- Link at the far end of a drone's lifting hood. A driven rocker at the near end has 40 mm between its pivots; the hood must stay level as it swings through 80°.
- Lower joint: 4 mm pin in a fork 8.5 mm wide, with 5.6 mm of room round the pin's axis.
- Upper joint: rubber bush, 9.2 mm outside and 8 mm long, on a 4 mm pin in a like fork, with 7.6 mm of room. It takes up the hood's growth in heat, about 0.9 mm for 20 K.
- Worst load: 620 N along the link, if the rear hood's far end jams up or down while almost shut, with the rocker 80° from upright, and the servo stalls at 3.2 N m. On that hood the link's lower pivot lies 636 mm beyond the rocker's and 28 mm higher.
- Open to rain.
- 400 a year.

To keep the hood level, the link must copy the rocker, so its eyes are 40 mm apart. It is flat, so I laser-cut it from 8 mm 6061 plate, ream both eyes to size and anodise it. In the 8.5 mm forks that leaves 0.25 mm a side, enough to swing freely without rattling far.

The bar and lower eye are 10 mm wide, with a 4.1 mm hole for the pin. The upper eye grows to 14 mm round a 9 mm hole, which squeezes the 9.2 mm bush and holds it. Both eyes stay 0.6 mm clear of the forks' floors.

The servo's 3.2 N m gives 80 N square to the 40 mm rocker, so a jam at the far end pushes back with 80 / sin 80° = 81 N, 636 mm from the rocker's eye. With the rear hood almost shut, the link's line passes only 636 × cos 80° − 28 × sin 80° = 83 mm from that eye, so the link carries 81 × 636 / 83 = 620 N. The stress is still small: 620 N over the 40 mm² beside the bush is 15.5 MPa, and 6061-T6 yields at about 240 MPa. A 3 mm radius blends the bar into the larger eye.

CAD program (CadQuery, mm):

```python
"""Strut."""

import cadquery as cq

LINK = 40
STRUT_T = 8
STRUT_W = 10
PIVOT = 4
BUSH_D, BUSH_EYE = 9, 14  # a rubber bush in the strut's upper eye takes up the hood's growth with heat


def make_strut():
    eye = cq.Workplane("XY").center(0, LINK).circle(BUSH_EYE / 2).extrude(STRUT_T / 2, both=True)
    strut = (
        cq.Workplane("XY")
        .center(0, LINK / 2)
        .slot2D(LINK + STRUT_W, STRUT_W, 90)
        .extrude(STRUT_T / 2, both=True)
        .union(eye)
        .edges("|Z")
        .filter(lambda e: LINK / 2 < e.Center().y < LINK - 1)
        .fillet(3)
    )
    for y, d in ((0, PIVOT + 0.1), (LINK, BUSH_D)):
        strut = strut.faces(">Z").workplane(origin=(0, y, 0)).hole(d)
    return strut


result = make_strut()
```
